We need a grip for the lower end of a parasol's shaft, 5,000 a year. It is held in one bare hand for a whole dance act, sometimes in light rain.

Take the shaft's lower end as zero, heights upward. The shaft is a 17.9 mm bamboo rod with a 4 mm cross hole at 21.5. A peg 3.9 mm thick and 29.5 mm long goes through that hole and through your part, and its ends must not stand out. When the parasol is shut, the rib tips hang down to 87, so stay well below that.

While the parasol is open, an elastic loop, 280 mm round when relaxed and 2 mm thick, is wound three times round the grip and has to stay there. A breeze puts 20 N sideways on the shaft at 674.

A bare hand wants a smooth, warm grip, so this is cherry, turned from dowel and varnished. It is 120 mm long for a full hand, with a 10 mm radius at the butt and 3 mm at the mouth.

The diameter of 30 mm does two jobs. The 29.5 mm peg ends 0.25 mm below the surface on each side, and three turns of the loop need about 302 mm, so the 280 mm loop is stretched by 8% and grips.

The blind socket is 18 mm wide and 45 mm deep. It takes 44 mm of shaft with 1 mm free at the bottom and 0.1 mm for glue, and it leaves a 6 mm wall. The 4 mm peg hole crosses at half the socket's depth, so wood surrounds the peg above and below.

The part in CadQuery (millimetres):

```python
"""Handle, upright, with z = 0 at its butt. The shaft's lower end, the brief's zero, stands at z = 76."""

import cadquery as cq

BORE = 18
HANDLE_D, HANDLE_L, HANDLE_SOCKET, BUTT_R, MOUTH_R = 30, 120, 45, 10, 3
PEG_HOLE = 4
HANDLE_PEG = HANDLE_L - HANDLE_SOCKET / 2

peg_hole = (
    cq.Workplane("XZ", origin=(0, 0, HANDLE_PEG))
    .circle(PEG_HOLE / 2)
    .extrude(HANDLE_D, both=True)
)

handle = (
    cq.Workplane("XY")
    .circle(HANDLE_D / 2)
    .extrude(HANDLE_L)
    .faces("<Z").edges().fillet(BUTT_R)
    .faces(">Z").edges().fillet(MOUTH_R)
    .faces(">Z").workplane().hole(BORE, HANDLE_SOCKET)
    .cut(peg_hole)
)

result = handle
```
